- Transmits a servo motor's torque to the large gear of a robot's waist.
- Distances are from the motor's flange face, along its shaft.
- Shaft: 22 mm diameter, with a shoulder at 6 mm and its end at 55 mm. It has a 6 mm wide key from 12.5 to 48.5 mm and an M8 thread in its end.
- Mating gear: spur, module 2, 20° pressure angle, 90 teeth, face from 40 to 56 mm. Its axis is 117 mm from the shaft's.
- The motor is lowered into place with this part already on it, through a 61 mm hole. The gear room ends at 72 mm.
- 8 N m continuous at up to 3,000 rpm, with peaks of 20 N m, reversing all day. If the drive's torque limit fails, the motor can give 45 N m for short moments.
- Runs in grease.
- 300 a year.

The centre distance fixes the tooth count: 117 = 2 × (N + 90) / 2, so N = 27. The tip diameter is then 58 mm, which passes the 61 mm hole with 1.5 mm a side.

At 45 N m the tooth force is 45 / 0.027 = 1,670 N. Root bending is modest, 1,670 / (16 × 2 × 0.35) = 149 MPa. Contact stress then reaches about 750 MPa, so I choose 16MnCr5, hobbed and case-hardened. The bore is ground after hardening, so the teeth run true to the shaft.

The toothed part is 20 mm wide and covers the 16 mm gear with 2 mm to spare at each side. A 40 mm hub carries it down from the shaft's shoulder. The whole piece is 52 mm long and ends 3 mm beyond the shaft, so a washer under the end screw clamps the pinion and not the shaft. A broached 6 mm keyway runs the full length. The teeth are 0.1 mm thin for backlash.

The model, in CadQuery:

```python
"""Waist pinion: z = 0 bears on the shaft's shoulder, 6 mm from the motor's flange face, and z runs toward the shaft's end."""

import math
import cadquery as cq


def polar(radius, angle, about=(0, 0)):
    return (about[0] + radius * math.cos(math.radians(angle)), about[1] + radius * math.sin(math.radians(angle)))


SHAFT, KEY = 22, 6  # diameter, key width
MODULE = 2
PINION_TEETH = 27
BACKLASH = 0.1
PINION_WIDTH, PINION_LENGTH = 20, 52
HUB = 40
LEAD = 0.5


def keyway(shaft, width):
    """How far from the axis a DIN 6885 keyway in a hub reaches."""
    return shaft / 2 + {5: 2.3, 6: 2.8}[width]


def flank(teeth, module, thinning):
    """One involute flank of a 20 degree tooth, from root to tip: radius and angle from the tooth's middle."""
    pitch = module * teeth / 2
    base, root, tip = pitch * math.cos(math.radians(20)), pitch - 1.25 * module, pitch + module
    involute = lambda r: math.tan(a := math.acos(min(base / r, 1))) - a
    half = (math.pi * module / 2 - thinning) / 2 / pitch + involute(pitch)
    return [(r, math.degrees(half - involute(r))) for r in (root + (tip - root) * k / 6 for k in range(7))]


def spur_outline(teeth, level):
    side = flank(teeth, MODULE, BACKLASH)
    (root, foot), (tip, land), step = side[0], side[-1], 360 / teeth
    outline = cq.Workplane("XY", origin=(0, 0, level)).moveTo(*polar(root, -foot))
    for middle in (k * step for k in range(teeth)):
        outline = (
            outline.spline([polar(r, middle - a) for r, a in side[1:]], includeCurrent=True)
            .threePointArc(polar(tip, middle), polar(tip, middle + land))
            .spline([polar(r, middle + a) for r, a in side[-2::-1]], includeCurrent=True)
            .threePointArc(polar(root, middle + step / 2), polar(root, middle + step - foot))
        )
    return outline.close()


hub_length = PINION_LENGTH - PINION_WIDTH
tip_radius = MODULE * (PINION_TEETH + 2) / 2

hub = cq.Workplane("XY").circle(HUB / 2).extrude(hub_length).faces("<Z").edges().chamfer(LEAD)

# The envelope stands 1 mm clear of the tips, so only its chamfers trim the teeth
envelope = (
    cq.Workplane("XY", origin=(0, 0, hub_length))
    .circle(tip_radius + 1)
    .extrude(PINION_WIDTH)
    .faces("|Z")
    .edges()
    .chamfer(LEAD + 1)
)
gear = spur_outline(PINION_TEETH, hub_length).extrude(PINION_WIDTH).intersect(envelope)

bore = cq.Workplane("XY").circle(SHAFT / 2).extrude(PINION_LENGTH)
broach = cq.Workplane("XY").box(keyway(SHAFT, KEY), KEY, PINION_LENGTH, centered=(False, True, False))

result = (
    hub.union(gear)
    .cut(bore)
    .edges("%CIRCLE")
    .edges(cq.selectors.RadiusNthSelector(0))
    .chamfer(LEAD)
    .cut(broach)
)
```
